This is the insulating floor of a small rotary encoder with a push switch. It holds five contacts and closes the housing from below.

Heights are from the board face; x and y are from the shaft axis.

- Hold 0.2 mm contact strips: three code tracks with tops at 1.5 mm, an outer switch contact at 1.0 mm and a centre contact at 0.75 mm, whose dimple, 1.4 mm across its top, rises to 1.0 mm to meet the flattened dome. Pins leave at both y faces.
- Seat a 5.5 mm snap dome, rising 0.25 mm, on the outer contact and keep it captive.
- Carry a turning rotor, 9.4 mm across, at 3.2 mm. Its wiper sweeps to 4.0 mm radius, down to the tracks.
- Meet an 11 x 12 mm housing at 3.2 mm and locate, without play, its two dowels, 1.3 mm across and 1.3 mm long, at (4, 4.5) and (−4, −4.5).
- Rest on four clamping tabs, tops at 0.65 mm, reaching in to x = ±4.4 at y = ±2.9 to ±4.9.
- Carry 100 N on the centre contact.
- Pins are soldered at 260 °C for 5 s.
- 3,000,000 a year; tools without slides.

Soldering heat and thin sections point to PBT with 30 % glass. The base is moulded round the contacts, so no pin needs fitting or sealing afterwards.

The hollows step down with the contacts: a well 8.7 mm across to the tracks, a 5.7 mm pocket for the dome and a 4.4 mm dish round the centre contact. The well clears the wiper by 0.35 mm and leaves a rim about 0.3 mm wide under the rotor.

Three lugs, 0.8 mm wide, reach in to 2.4 mm radius over the dome's rim. Moulded in place they would be undercuts, so they are staked over after the dome goes in.

The dowel holes are six-sided, 1.3 mm across flats: the dowels touch only the flats and seat without play. Ledges 0.65 mm high take the clamping tabs. Walls have 1° of draft from a parting plane at the code strips. The round holes underneath are left by pins that clamp the contacts in the mould.

The part in FreeCAD (millimetres):

```python
"""Base."""

import math
import FreeCAD as App
import Part
from FreeCAD import Vector

body_x, body_y, corner_r = 11.0, 12.0, 0.6
joint_z = 3.2  # housing on base
draft, foot_r, inside_r = 1, 0.3, 0.15
parting_step = 0.1  # the mould's seam along the face with the three pins
dowel_d, dowel_h, lead_in = 1.3, 1.3, 0.2
dowels = [(4.0, 4.5), (-4.0, -4.5)]  # they seat on the flats of six-sided holes, and set the detent to the code without play
frame_t, frame_r, frame_play = 0.35, 0.2, 0.1
wall_w = 9.8
tab_l = 1.3
tab_z = 0.65
pulses, arms = 15, 3
cycle, phase = 360 / pulses, 5  # clockwise, A closes so many degrees before B; a detent lies 3.5 degrees from either edge
strip_t, strip_r, track_z = 0.2, 0.6, 1.5
track_radii, bus_radii, bus_from, common_arc = (3.1, 4.2), (4.5, 5.1), -60, 116
teeth = [90 - (cycle + phase) / 2 - k * cycle for k in range(pulses // arms)]  # of comb B; A is its mirror
well_d, pocket_d, dish_d, switch_z, dish_z = 8.7, 5.7, 4.4, 1.0, 0.75
keeper_r, keeper_w, keeper_t = 2.4, 0.8, 0.2  # three lugs staked over the dome's rim keep it in its pocket
outer_radii, outer_gap, centre_d, dimple_d, lead_w = (dish_d / 2, 3.0), 1.6, 2.8, 1.4, 0.8
dimple_h, jog_y, lead_y = switch_z - dish_z, (3.1, 3.8), 5.0
support_d, support_r = 0.8, 3.95
code_supports = [*teeth[::2], *(180 - angle for angle in teeth[::2]), -45, -135]
outer_supports, centre_support_y = [0, 180, 270], 1.7
pin_pitch, code_row = 2.5, -7.5
switch_row = 7.0  # the two switch pins stand two pitches apart
root_w = 1.4
stub_x, stub_l, gusset_l = 4.2, 0.25, 0.5  # where the lead frame's carrier is cropped off A and B
code_z, outer_z, centre_z = track_z - strip_t / 2, switch_z - strip_t / 2, dish_z - strip_t / 2
centre_path = [(-centre_d, centre_z), (jog_y[0], centre_z), (jog_y[1], outer_z), (switch_row, outer_z)]


def polar(r, angle):
    return Vector(r * math.cos(math.radians(angle)), r * math.sin(math.radians(angle)), 0)


def line(start, end):
    return Part.LineSegment(start, end).toShape()


def arc(start, middle, end):
    return Part.Arc(start, middle, end).toShape()


def prism(points, direction):
    return Part.Face(Part.makePolygon(points + points[:1])).extrude(direction)


def edges_at(shape, z):
    return [e for e in shape.Edges if all(abs(v.Z - z) < 1e-5 for v in e.Vertexes)]


def sector(radii, start, end):
    inner, outer = radii
    middle = (start + end) / 2
    outline = Part.Wire([
        line(polar(inner, start), polar(outer, start)),
        arc(polar(outer, start), polar(outer, middle), polar(outer, end)),
        line(polar(outer, end), polar(inner, end)),
        arc(polar(inner, end), polar(inner, middle), polar(inner, start)),
    ])
    return Part.Face(outline).extrude(Vector(0, 0, strip_t))


def root(x, start, row, height=strip_t):
    """The wide part of a pin, from inside the base to beyond its bend."""
    return Part.makeBox(
        root_w, abs(row - start) + strip_t, height,
        Vector(x - root_w / 2, min(start, row) - strip_t / 2, 0),
    )


def make_comb():
    root_x, face_y = pin_pitch + root_w / 2, -body_y / 2
    track = root(pin_pitch, -track_radii[0], code_row)
    track = track.cut(Part.makeCylinder(bus_radii[0], strip_t))
    track = track.fuse(sector(bus_radii, bus_from, teeth[0] + cycle / 4))
    for a in teeth:
        track = track.fuse(sector((track_radii[0], bus_radii[0]), a - cycle / 4, a + cycle / 4))
    gusset = prism(
        [
            Vector(root_x, face_y - gusset_l, 0),
            Vector(stub_x, face_y - stub_l, 0),
            Vector(stub_x, face_y + gusset_l, 0),
            Vector(root_x, face_y + gusset_l, 0),
        ],
        Vector(0, 0, strip_t),
    )
    return track.fuse(gusset).removeSplitter()


def make_track_b():
    return make_comb().translated(Vector(0, 0, track_z - strip_t))


def make_track_a():
    track = make_comb().mirror(Vector(0, 0, 0), Vector(1, 0, 0))
    return track.translated(Vector(0, 0, track_z - strip_t))


def make_common_track():
    track = sector(track_radii, -90 - common_arc / 2, -90 + common_arc / 2)
    track = track.fuse(root(0, -sum(track_radii) / 2, code_row)).removeSplitter()
    return track.translated(Vector(0, 0, track_z - strip_t))


def jogged_strip():
    """A strip as wide as the base, bent along the centre contact's path."""
    slope = math.atan2(outer_z - centre_z, jog_y[1] - jog_y[0])
    mitre = strip_t / 2 * math.tan(slope / 2)
    top = [(y - mitre, z + strip_t / 2) for y, z in centre_path]
    bottom = [(y + mitre, z - strip_t / 2) for y, z in centre_path]
    strip = prism([Vector(-body_x / 2, y, z) for y, z in top + bottom[::-1]], Vector(body_x, 0, 0))
    for (y, z), r in (
        (top[1], strip_r),
        (bottom[1], strip_r + strip_t),
        (top[2], strip_r + strip_t),
        (bottom[2], strip_r),
    ):
        corner = Vector(0, y, z)
        edge = min(strip.Edges, key=lambda e: e.CenterOfMass.distanceToPoint(corner))
        strip = strip.makeFillet(r, [edge])
    return strip


def make_centre_contact():
    bend_r = strip_t + lead_w
    bend = Vector(lead_w / 2 + strip_t, lead_y + lead_w / 2 - bend_r, 0)
    points = [
        Vector(-lead_w / 2, 0, 0),
        Vector(-lead_w / 2, bend.y, 0),
        Vector(bend.x, lead_y + lead_w / 2, 0),
        Vector(pin_pitch, lead_y + lead_w / 2, 0),
        Vector(pin_pitch, lead_y - lead_w / 2, 0),
        Vector(bend.x, lead_y - lead_w / 2, 0),
        Vector(lead_w / 2, bend.y, 0),
        Vector(lead_w / 2, 0, 0),
    ]
    outline = Part.Wire([
        line(points[0], points[1]),
        arc(points[1], bend + polar(bend_r, 135), points[2]),
        line(points[2], points[3]),
        line(points[3], points[4]),
        line(points[4], points[5]),
        arc(points[5], bend + polar(strip_t, 135), points[6]),
        line(points[6], points[7]),
        line(points[7], points[0]),
    ])
    lead = Part.Face(outline).extrude(Vector(0, 0, switch_z))
    disc = Part.makeCylinder(centre_d / 2, switch_z)
    row_start = lead_y - lead_w / 2 + strip_t / 2
    pin_root = root(pin_pitch, row_start, switch_row, joint_z)
    contact = jogged_strip().common(disc.fuse(lead).fuse(pin_root).removeSplitter())
    dimple = Part.makeCone(
        dimple_d / 2 + dimple_h, dimple_d / 2, dimple_h, Vector(0, 0, dish_z - strip_t)
    )
    return contact.cut(dimple).removeSplitter()


def make_outer_contact():
    lead = Part.makeBox(lead_w, lead_y, strip_t, Vector(root_w / 2 - pin_pitch - lead_w, 0, 0))
    gap = Part.makeBox(outer_gap, body_y, strip_t, Vector(-outer_gap / 2, 0, 0))
    contact = Part.makeCylinder(outer_radii[1], strip_t)
    contact = contact.fuse(lead).fuse(root(-pin_pitch, lead_y - lead_w / 2, switch_row))
    contact = contact.cut(Part.makeCylinder(outer_radii[0], strip_t)).cut(gap)
    return contact.removeSplitter().translated(Vector(0, 0, switch_z - strip_t))


def inserts():
    return [make_track_a(), make_track_b(), make_common_track(), make_centre_contact(), make_outer_contact()]


def base_hollows():
    """The wiper's well, the dome's pocket and the dish round the centre contact."""
    well, pocket, dish = (
        Part.makeCone(d / 2, d / 2 + joint_z * math.tan(math.radians(draft)), joint_z, Vector(0, 0, floor))
        for d, floor in ((well_d, track_z), (pocket_d, switch_z), (dish_d, dish_z))
    )
    well = well.makeFillet(inside_r, edges_at(well, track_z))
    dish = dish.makeFillet(inside_r, edges_at(dish, dish_z))
    return well.fuse(pocket).fuse(dish)


def rounded_outline(width, middle_y, inset, z):
    r = corner_r - inset
    x, y = body_x / 2 - corner_r, width / 2 - corner_r
    corners = [
        (Vector(x, middle_y + y, z), 0),
        (Vector(-x, middle_y + y, z), 90),
        (Vector(-x, middle_y - y, z), 180),
        (Vector(x, middle_y - y, z), 270),
    ]
    edges = []
    for i, (centre, angle) in enumerate(corners):
        following, next_angle = corners[(i + 1) % 4]
        edges.append(Part.makeCircle(r, centre, Vector(0, 0, 1), angle, angle + 90))
        edges.append(line(centre + polar(r, angle + 90), following + polar(r, next_angle)))
    return Part.Wire(edges)


def drafted_half(width, middle_y, end_z):
    """One half of the mould's cavity, narrowing from the parting plane to end_z."""
    inset = abs(end_z - code_z) * math.tan(math.radians(draft))
    outlines = [
        rounded_outline(width, middle_y, 0, code_z),
        rounded_outline(width, middle_y, inset, end_z),
    ]
    return Part.makeLoft(outlines, True, True)


def base_moulding(staked=True):
    upper = drafted_half(body_y, 0, joint_z)
    lower = drafted_half(body_y - parting_step, parting_step / 2, 0)
    lower = lower.makeFillet(foot_r, edges_at(lower, 0))
    base = upper.fuse(lower)

    # room for the folded tabs
    room_l = wall_w / 2 + 2 * frame_play
    for x in (-body_x / 2, body_x / 2):
        base = base.cut(Part.makeBox(
            2 * (tab_l + frame_t), 2 * room_l, 2 * tab_z,
            Vector(x - tab_l - frame_t, -room_l, -tab_z),
        ))
        base = base.cut(prism(
            [
                Vector(x + frame_r, -room_l, tab_z),
                Vector(x, -room_l, tab_z + frame_r),
                Vector(x - frame_r, -room_l, tab_z),
                Vector(x, -room_l, tab_z - frame_r),
            ],
            Vector(0, 2 * room_l, 0),
        ))

    base = base.cut(base_hollows())

    for x, y in dowels:
        hexagon_r = dowel_d / 2 / math.cos(math.radians(30))
        base = base.cut(prism(
            [Vector(x, y, joint_z - dowel_h - lead_in) + polar(hexagon_r, 90 + 60 * k) for k in range(6)],
            Vector(0, 0, dowel_h + lead_in),
        ))

    for angles, r, top in (
        (code_supports, support_r, track_z),
        (outer_supports, sum(outer_radii) / 2, switch_z),
        ([90], centre_support_y, dish_z),
    ):
        for angle in angles:
            base = base.cut(Part.makeCylinder(support_d / 2, top - strip_t, polar(r, angle)))

    stud_l, keeper_l = track_radii[0] - pocket_d / 2, pocket_d / 2 - keeper_r
    if staked:
        lug = Part.makeBox(
            stud_l + keeper_l, keeper_w, keeper_t, Vector(keeper_r, -keeper_w / 2, track_z - keeper_t)
        )
    else:
        lug = Part.makeBox(
            stud_l, keeper_w, keeper_t * keeper_l / stud_l, Vector(pocket_d / 2, -keeper_w / 2, track_z)
        )
    for angle in (30, 150, 270):
        base = base.fuse(lug.rotated(Vector(0, 0, 0), Vector(0, 0, 1), angle))
    return base.removeSplitter()


staked = True

base = base_moulding(staked)
for contact in inserts():
    base = base.cut(contact)

result = base.removeSplitter()
Part.show(result)
```
